A bundle of robot cables, 24 mm thick, climbs the back of the upper arm and needs holding and shielding from knocks. 3,000 sets a year, one piece each.

Take z up the arm from the shoulder's axis, x across it, and depth outward from the arm's flat back. Cast posts stand on the back in pairs, at z 208 and 600, with 34 mm between the two of a pair, and reach depth 23. Their outer side faces are at x ±28, each with an M6 thread at depth 14. The bundle's middle runs at x 0, depth 21. It arrives in a free loop near z 100 and leaves in another near z 710, and both loops swing as the robot moves, so the bundle must be tied down firmly at each end as well as between. The arm's round hubs leave no place for threads beyond the posts. Fitters must be able to tie the cables to the piece. Oil mist and dust are about.

The same piece can hold the cables and shield them, if they are tied to its inside. It is a channel of 3 mm S355, laser-cut, bent twice and painted.

The sides go over the posts and take the M6 screws from left and right, where a key reaches them. With an inside width of 56 mm, the same as across the posts, they would jam, for paint alone takes about 0.2 mm of it. The inside is therefore 56.8 ± 0.3 mm wide, which leaves at least 0.3 mm of play after painting; the screws then draw the sides in. The back lies 33 mm off the arm inside, so the 24 mm bundle rests against it with 9 mm free behind. The sides end 2 mm short of the arm.

The channel runs from z 160 to 650. Beyond it the flat back carries on as a tongue at each end, to z 84 and 724, since the hubs leave no room for sides or screws there. Two ties on each tongue take the pull of the swinging loops, and two more hold the middle. Each tie has a pair of 7 × 4 mm slots. The tongues' corners are rounded to 6 mm. The loops bend over the tongues' ends as they swing, and would chafe on a sharp laser-cut edge: on the cables' side the edge is therefore rounded to 1 mm before painting, across each end and 14 mm back along both sides.

CAD program (FreeCAD, mm):

```python
"""Cable cover, lying on its back: x is the brief's z, y is its x, and z runs toward the arm from the cover's outer face, at depth 36."""

import math

import FreeCAD as App
import Part
from FreeCAD import Vector

BRACKET = 3


def oblong(u0, u1, v0, v1, radius=0):
    return [(u0, v0, radius), (u1, v0, radius), (u1, v1, radius), (u0, v1, radius)]


def mirrored(points):
    """The points, and then their images on the other side of v = 0."""
    return [*points, *((u, -v, *r) for u, v, *r in reversed(points))]


def corners(points):
    """Corners (u, v, radius): one point for a sharp corner, three along the arc of a round one."""
    flat = [Vector(p[0], p[1], 0) for p in points]
    found = []
    for before, here, after, point in zip(flat[-1:] + flat[:-1], flat, flat[1:] + flat[:1], points):
        radius = point[2] if point[2:] else 0
        if not radius:
            found.append([here])
            continue
        come, go = (here - before).normalize(), (after - here).normalize()
        turn = come.getAngle(go)
        reach = radius * math.tan(turn / 2)
        inward = (go - come).normalize()
        found.append([here - come * reach, here + inward * (radius * (1 / math.cos(turn / 2) - 1)), here + go * reach])
    return found


def outline(points):
    """A face of lines and corner radii, in the XY plane."""
    arcs = corners(points)
    edges = []
    for arc, following in zip(arcs, arcs[1:] + arcs[:1]):
        if len(arc) == 3:
            edges.append(Part.Arc(*arc).toShape())
        edges.append(Part.LineSegment(arc[-1], following[0]).toShape())
    return Part.Face(Part.Wire(edges))


COVER_POSTS, POST_HALF, POST_Y = (208, 600), 28, -219
BEND_R, FLANGE_CORNER = 6, 5
SETBACK = BEND_R + BRACKET


def tie_slots(places, across):
    """Pairs of slots for the cable ties."""
    return [oblong(u - 3.5, u + 3.5, v - 2, v + 2, 1) for u in places for v in across]


def pierced(shape, holes, windows=()):
    """A flat piece of the sheet, with its holes and windows."""
    tools = [Part.makeCylinder(d / 2, BRACKET + 2, Vector(u, v, -1)) for points, d in holes for u, v in points]
    for window in windows:
        tool = outline(window).extrude(Vector(0, 0, BRACKET + 2))
        tools.append(tool.translated(Vector(0, 0, -1)))
    return outline(shape).extrude(Vector(0, 0, BRACKET)).cut(tools)


CHANNEL_Y, CHANNEL, TONGUES, ARM_TIES = -241, (160, 650), (84, 724), (106, 132, 250, 560, 678, 704)
SIDE_ROOM = 0.4  # between each side and its posts, for paint and the scatter of the bends; the screws draw the sides in
TIP, TIP_EDGE = 14, 1  # so far back from each tongue's end its edge is rounded on the cables' side, and the radius
CHANNEL_HALF, SPARE_HOLES = POST_HALF + SIDE_ROOM - BEND_R, (COVER_POSTS[0] + 20, COVER_POSTS[1] - 20)
FLANGE = 25

plate = pierced(mirrored([(TONGUES[0], -25, 6), (148, -25, 6), (152, -20, 2), (CHANNEL[0], -20, 1.5), (CHANNEL[0], -CHANNEL_HALF),
                          (CHANNEL[1], -CHANNEL_HALF),
                          (CHANNEL[1], -20, 1.5), (658, -20, 2), (662, -25, 6), (TONGUES[1], -25, 6)]),
                [(mirrored([(TONGUES[0] + 8, v) for v in (12, 19)]), 3.5)], tie_slots(ARM_TIES, (-12, 12)))

# The tongues' tips are made first, by themselves: on the whole piece their rounding would run on along every smooth edge
middle = Part.makeBox(TONGUES[1] - TONGUES[0] - 2 * TIP, 60, BRACKET, Vector(TONGUES[0] + TIP, -30, 0))
tips = plate.cut(middle)
ends = [e for e in tips.Edges
        if abs(e.CenterOfMass.z - BRACKET) < 1e-3 and min(abs(e.CenterOfMass.x - x) for x in TONGUES) < 1e-3]
tips = tips.makeFillet(TIP_EDGE, ends)

# One side of the channel: its bend, and the leg that stands on it
width = CHANNEL[1] - CHANNEL[0]
section = Part.makePolygon([Vector(CHANNEL[0], -CHANNEL_HALF, 0), Vector(CHANNEL[1], -CHANNEL_HALF, 0),
                            Vector(CHANNEL[1], -CHANNEL_HALF, BRACKET), Vector(CHANNEL[0], -CHANNEL_HALF, BRACKET),
                            Vector(CHANNEL[0], -CHANNEL_HALF, 0)])
bend = Part.Face(section).revolve(Vector(CHANNEL[0], -CHANNEL_HALF, SETBACK), Vector(-1, 0, 0), 90)
leg = pierced([(0, 0), (width, 0), (width, FLANGE, FLANGE_CORNER), (0, FLANGE, FLANGE_CORNER)],
              [([(z - CHANNEL[0], POST_Y - CHANNEL_Y - SETBACK) for z in places], d) for places, d in ((COVER_POSTS, 7), (SPARE_HOLES, 4))])
frame = App.Placement(Vector(CHANNEL[0], -CHANNEL_HALF - BEND_R, SETBACK), App.Rotation(Vector(1, 0, 0), 90))
leg = leg.transformed(frame.toMatrix())
side = bend.fuse(leg)

result = plate.common(middle).multiFuse([tips, side, side.mirror(Vector(0, 0, 0), Vector(0, 1, 0))]).removeSplitter()
Part.show(result)
```
